This panel closes the back of a wafer dryer's head and carries its valves and terminals, an estimated 2 kg.

Positions are x from the centreline / height above the deck's underside, in mm. Two 25 mm square posts at x = ±177.5 have M4 threads at heights 37, 177 and 317. Close the back up to 360.

M5 threads in the units inside:
- valve block ±22 / 317
- nitrogen inlet −150, −120 / 71
- regulator −86, −54 / 144
- pilot valves 50, 140 / 182
- terminal rail −54, 136 / 67

Tube fittings, 19.6 across corners, pass out at 45 / 317 and −135 / 82. The terminals, 166 wide and centred at 41 / 67, are wired from behind, then shut off by a 178 x 124 cover. A polypropylene drip roof joins the inside watertight at height 215. Five cable saddles screw on inside.

Expect drips, live terminals, and motor and heater warmth that must escape. Yearly need: 200.

The drip roof must join without a leak, and hot-air welding does that only between like plastics. The panel is therefore polypropylene too, which also insulates around the live terminals. It is routed from 12 mm sheet, with every opening cut in the same set-up and no tooling to pay for.

At 380 x 360 mm it covers both posts to their outer edges. Clearance holes of 4.5 mm take the post screws, and 5.5 mm holes those of the units.

- The terminal window is 168 x 96 mm. It clears the 166 mm row and leaves room for fingers above and below. The cover overlaps it by 5 mm at the sides and 14 mm at top and bottom, where four holes take threaded inserts.
- Two 24 mm holes clear the fittings' corners by 2.2 mm.
- Thirteen slots of 44 x 6 mm form a low and a high group, so warm air can rise through the housing.
- Pilot holes of 2.3 mm take the saddles' screws.

The model, in CadQuery:

```python
"""Rear panel."""

import math
import cadquery as cq

HALF_W = 190
TUBE = 25
THICK = 12
POST_X = HALF_W - TUBE / 2
DECK_TOP = 890
DECK_Z = DECK_TOP - THICK
SHROUD_TOP = 1238
REAR_SCREW_Z = (915, 1055, 1195)
SADDLE_HOLE, SADDLE_PILOT = 8, 2.3  # from the tie, on a mount that is screwed to polypropylene
VALVE_Z = 1195
VALVE_X = (-45, 0, 45)
BLOCK_SCREW_X = 22
INLET_X = -135
INLET_Z = 960
REGULATOR_X = -70
REGULATOR_Z = 1022
PILOT_X = 95
PILOT_Z = 1060
TERMINAL_X = 41
TERMINAL_Z = 945
TERMINAL_SCREW_X = 95
TERMINAL_WINDOW = (168, 96)
TERMINAL_COVER_SCREWS = [(x, y) for x in (-70, 70) for y in (-55, 55)]
VENTS, VENT_L, VENT_W = ((-85, 943, 5), (-85, 1098, 8)), 44, 6  # x, z and number of slots
PANEL_SADDLES = {"front loom": (-75, 990, 0), "hose 1": (136, REGULATOR_Z, 180), "hose 2": (70, REGULATOR_Z, 180), "pressure": (2, 1060, 130), "heaters": (146, 980, -90)}  # x, z and heading
INSERT_HOLE = {3: 4, 4: 5}  # heat-set inserts M3 and M4
SIDES = (-1, 1)


def sin(degrees):
    return math.sin(math.radians(degrees))


def cos(degrees):
    return math.cos(math.radians(degrees))


def saddle_pilots(saddles):
    """For the screws of these tie saddles"""
    return [(x - SADDLE_HOLE * sin(heading), z + SADDLE_HOLE * cos(heading)) for x, z, heading in saddles.values()]


UNIT_SCREWS = [(x + s * apart, z) for x, z, apart in ((0, VALVE_Z, BLOCK_SCREW_X), (INLET_X, INLET_Z - 11, 15), (PILOT_X, PILOT_Z, 45), (TERMINAL_X, TERMINAL_Z, TERMINAL_SCREW_X),
                                                       (REGULATOR_X, REGULATOR_Z, 16)) for s in SIDES]

window = cq.Sketch().rect(*TERMINAL_WINDOW).vertices().fillet(8)

# the workplane's y is the height in the machine
panel = (
    cq.Workplane("XZ", origin=(0, 0, -DECK_Z))
    .moveTo(0, DECK_Z)
    .rect(2 * HALF_W, SHROUD_TOP - DECK_Z, centered=(True, False))
    .extrude(-THICK)
    .pushPoints([(s * POST_X, z) for s in SIDES for z in REAR_SCREW_Z])
    .hole(4.5)
    .pushPoints(UNIT_SCREWS)
    .hole(5.5)
    .pushPoints([(TERMINAL_X, TERMINAL_Z)])
    .placeSketch(window)
    .cutBlind(-THICK)
    .pushPoints([(TERMINAL_X + x, TERMINAL_Z + z) for x, z in TERMINAL_COVER_SCREWS])
    .hole(INSERT_HOLE[4])
    .pushPoints(saddle_pilots(PANEL_SADDLES))
    .hole(SADDLE_PILOT)
    .pushPoints([(VALVE_X[2], VALVE_Z), (INLET_X, INLET_Z)])
    .hole(24)
    # vents for the motor's and the heaters' warmth
    .pushPoints([(x, z + 14 * (i - (count - 1) / 2)) for x, z, count in VENTS for i in range(count)])
    .slot2D(VENT_L, VENT_W)
    .cutBlind(-THICK)
)

result = panel
```
